Design the upright of a lift-off railing at the rear of a robot's cargo bed. Heights are from its lower end.
- It rests on a fixed socket of 20 mm square tube.
- A solid steel peg, 15 mm square, has to be fixed inside it. The peg reaches 63 mm up into the post and hangs down into the socket.
- A 30 mm square top rail lies on its upper end, 374 mm up.
- A 20 mm square middle bar meets its side, centred 241 mm up.
- A leaning person puts 200 N on it at the top rail's centre, 389 mm up.
- The railing is lifted on and off by hand, outdoors.
- 2,400 a year.

The peg, the socket and the middle bar all suit a 20 x 20 x 2 square tube. The post then stands flush on the socket, the peg slips inside with 1 mm of play, and the bar butts against a face of its own width. Only the middle 14 mm of that face is flat, so the welds along the bar's two upright walls also fill the gap at the post's rounded edges.

Above the peg the tube works alone. There 200 N x 326 mm = 65 N m gives 90 MPa, far below the yield of S235, so a thicker wall would only add weight to lift.

Both ends are sawn square, 374 mm apart. The peg can't be welded from the lower end, because a bead there would keep the post from seating on its socket. One 8 mm hole in the front wall, 40 mm up, takes a plug weld instead. The peg is pushed against that wall first, so the weld has no gap to bridge.

The part in CadQuery (millimetres):

```python
"""Rear post, drawn lying: X runs up it from its lower end, and Y points to its front wall. RAIL_TOP and REAR_STUB_TOP are heights above the ground."""

import cadquery as cq

RAIL = 30
BAR = 20
WALL = 2
RAIL_TOP = 1181
POST_TOP = RAIL_TOP - RAIL
REAR_STUB_TOP = 777
PLUG_WELD = (40, 8)

length = POST_TOP - REAR_STUB_TOP
at, diameter = PLUG_WELD

bore = (
    cq.Workplane("YZ")
    .rect(BAR - 2 * WALL, BAR - 2 * WALL)
    .extrude(length)
    .edges("|X")
    .fillet(0.5 * WALL)
)
tube = (
    cq.Workplane("YZ")
    .rect(BAR, BAR)
    .extrude(length)
    .edges("|X")
    .fillet(1.5 * WALL)
    .cut(bore)
)
hole = cq.Workplane("XZ", origin=(at, 0, 0)).circle(diameter / 2).extrude(-BAR)

result = tube.cut(hole)
```
